Between the two side plates that hold a radar aerial on a mine detector's head, two spacers keep the plates parallel. The plates are 6 mm thick, with inner faces 83 mm apart and 5.5 mm holes for M5 plastic screws, 16 mm long. Measured from the wrist's centre, the spacers sit 130 mm ahead and 30 mm down, and 185 mm ahead and 45 mm up. The aerial weighs 0.26 kg, and rough ground may treble that. A search coil works close by, so metal is ruled out. Ten a year are needed.

No metal and very little load point to plain plastic rod. I saw 15 mm acetal rod a millimetre or two too long, face it to 83 mm in a lathe, and drill and tap both ends there. Square ends matter most, since they set the plates parallel, and a saw alone doesn't leave them true enough.

A 16 mm screw leaves 10 mm in the thread after passing the plate, so the M5 threads are 12 mm deep and the screw never bottoms. The rod's diameter leaves 5 mm of wall around the thread.

A threefold jolt of the aerial is about 8 N sideways. Shared by two bars, that bends each with some 160 N mm, or 0.5 MPa. Thinner rod would carry it too, but would give the plates a smaller face to stand on. Both bars are the same, and either end fits either plate.

CAD program (FreeCAD, mm):

```python
"""Radar bar: origin at the middle of the bar, not at the wrist; z runs along it, from plate to plate."""

import FreeCAD as App
import Part
from FreeCAD import Vector

WRIST_T, WRIST_PLAY, CROSS_HALF = 12, 0.25, 17
FORK_HALF = CROSS_HALF + WRIST_PLAY + WRIST_T
BELL_HALF = FORK_HALF + WRIST_PLAY + WRIST_T
PITCH = {3: 0.5, 4: 0.7, 5: 0.8, 6: 1.0, 8: 1.25, 10: 1.5, 12: 1.75}
Z = Vector(0, 0, 1)


def rod(d, start, end):
    """A cylinder between two points; plain numbers are heights on the z axis."""
    a, b = (Vector(0, 0, p) if isinstance(p, (int, float)) else Vector(p) for p in (start, end))
    return Part.makeCylinder(d / 2, (b - a).Length, a, b - a)


def holes(shape, d, mouths, depth, way=-Z):
    return shape.cut([Part.makeCylinder(d / 2, depth, p, way) for p in mouths])


def blind_taps(shape, d, mouths, depth, way=-Z):
    """Blind threads, with the tap drill two and a half pitches deeper."""
    shape = holes(shape, d, mouths, depth, way)
    return holes(shape, round(d - PITCH[d], 1), mouths, depth + 2.5 * PITCH[d], way)


bar = rod(15, -BELL_HALF, BELL_HALF)
for side in (-1, 1):
    bar = blind_taps(bar, 5, [Vector(0, 0, side * BELL_HALF)], 12, Z * -side)

result = bar
Part.show(result)
```
